- Job: in a robot's elbow, carry the end of a flexing cable loop across the back of a motor that lies on the elbow axis. The bridge turns with the elbow, at up to 410°/s.
- Datum: the elbow axis, heights along it from the arm's mid-plane; x points from the bridge's foot toward the tie.
- Seat: a ring face at height 65, from 86 to 100 mm across, with two M3 threads on a 46.5 mm radius, 10° either side of −x.
- Motor: 48 mm across, ends at height 82.
- Round the seat, flush with it, lies a bearing: its inner ring, 100 to 105 mm across, turns with the elbow; its seals and outer ring, outside that, stand still.
- Round the foot, a fixed bore of 111 mm reaches up to height 82 in places.
- On top, at height 86: a cable tie with its M3 screw at (34, 4.8), and a cable guide with M3 screws at (26, 3) and (26, 27).
- Load: cables only.
- It comes off to reach the motor. 600 a year.

The load is light and the shape is a step, so I cut it from 2 mm steel, bend it twice and plate it. Steel of that thickness also holds four turns of an M3 thread, which spares loose nuts above a motor.

The foot lies on the ring face at 65. The riser's inner face stands 27 mm from the axis, 3 clear of the motor. The top runs at 84 to 86, 2 mm above the motor's end, and reaches out to x = 38, just past the tie.

The strip is 40 wide, but the guide's outer screw lies at y = 27. So the last 18 mm widen on that side to y = 32, with a 45° edge leading into the wing. The foot's corners are rounded at R10, which keeps it within 52 mm of the axis: on the bearing's inner ring, just short of the seals that stand still, and nearly 4 clear of the bore that it turns in.

The part in FreeCAD (millimetres):

```python
"""Cable bridge."""

import math
import FreeCAD as App
import Part
from FreeCAD import Vector

X, Y, Z = Vector(1, 0, 0), Vector(0, 1, 0), Vector(0, 0, 1)
CLEARANCE = {3: 3.4, 4: 4.5, 5: 5.5, 6: 6.6}
SUPPORT_BEARING, BEARING_Y, SPIGOT_BORE = (100, 116, 8), 57, 86
GUIDE_EAR = (8, 12)
BRIDGE_Y, BRIDGE_T, BRIDGE_HALF, BRIDGE_X = 84, 2, 20, (-50.5, -29, 38)  # carries the harness over the JT3 encoder: foot, riser, end
BRIDGE_LANE, BRIDGE_WING = 15, (18, 32)  # its tie lies this far off the middle, on a wing: length and outer edge
SPIGOT_END = BEARING_Y + SUPPORT_BEARING[2]


def polar(r, angle, z=0.0):
    a = math.radians(angle)
    return Vector(r * math.cos(a), r * math.sin(a), z)


BRIDGE_SCREWS = [polar((SPIGOT_BORE + SUPPORT_BEARING[0]) / 4, 180 + s * 10, SPIGOT_END) for s in (1, -1)]
PRONG_TIE = (3.7, 9.7)  # half the width and half the height of its bundle: the JT3 loop stands on edge, so that it bends the easy way
BRIDGE_TIE = Vector(BRIDGE_X[2] - 4, BRIDGE_LANE, BRIDGE_Y)
BRIDGE_TIE_SCREW = BRIDGE_TIE - Y * (PRONG_TIE[0] + 6.5)
BRIDGE_GUIDE_SCREWS = [BRIDGE_TIE - Vector(GUIDE_EAR[0], s * GUIDE_EAR[1], 0) for s in (1, -1)]


def outline(corners):
    """A face with straight lines and tangent arcs round the corners (x, y, radius)."""
    arcs, spots = [], [Vector(c[0], c[1], 0) for c in corners]
    for k, here in enumerate(spots):
        a = (here - spots[k - 1]).normalize()
        b = (spots[(k + 1) % len(spots)] - here).normalize()
        turn = math.atan2(a.cross(b).z, a.dot(b))
        inward, hand = Z.cross(a + b).normalize(), math.copysign(1, turn)
        radius = corners[k][2]
        run = radius * math.tan(abs(turn) / 2)
        middle = here + inward * (hand * radius * (1 / math.cos(turn / 2) - 1))
        arcs.append((here - a * run, middle, here + b * run))
    edges = []
    for k, arc in enumerate(arcs):
        edges.append(Part.LineSegment(arcs[k - 1][2], arc[0]).toShape())
        if corners[k][2] > 0:
            edges.append(Part.Arc(*arc).toShape())
    return Part.Face(Part.Wire(edges))


def bridge_plan(end):
    long, edge = BRIDGE_WING
    return [(BRIDGE_X[0], -BRIDGE_HALF, 10), (end, -BRIDGE_HALF, 4), (end, edge, 8), (end - long, edge, 4), (end - long - edge + BRIDGE_HALF, BRIDGE_HALF, 4), (BRIDGE_X[0], BRIDGE_HALF, 10)]


def hole(diameter, spot):
    """A drill through the sheet whose underside is at spot."""
    return Part.makeCylinder(diameter / 2, BRIDGE_T + 0.4, spot - Z * 0.2)


(foot, riser, end), t = BRIDGE_X, BRIDGE_T
section = outline([
    (foot, SPIGOT_END, 0),
    (riser + t, SPIGOT_END, 2 * t),
    (riser + t, BRIDGE_Y, t),
    (end, BRIDGE_Y, 0),
    (end, BRIDGE_Y + t, 0),
    (riser, BRIDGE_Y + t, 2 * t),
    (riser, SPIGOT_END + t, t),
    (foot, SPIGOT_END + t, 0),
])
section.rotate(Vector(0, 0, 0), X, 90)
width = BRIDGE_WING[1] + 1
section.translate(Y * -width)
bridge = section.extrude(Y * (2 * width))
bridge = bridge.common(outline(bridge_plan(end)).extrude(Z * (2 * BRIDGE_Y)))

holes = [hole(CLEARANCE[3], p) for p in BRIDGE_SCREWS]
holes += [hole(3, p) for p in [BRIDGE_TIE_SCREW] + BRIDGE_GUIDE_SCREWS]  # tapped M3
bridge = bridge.cut(holes)

result = bridge.removeSplitter()
Part.show(result)
```
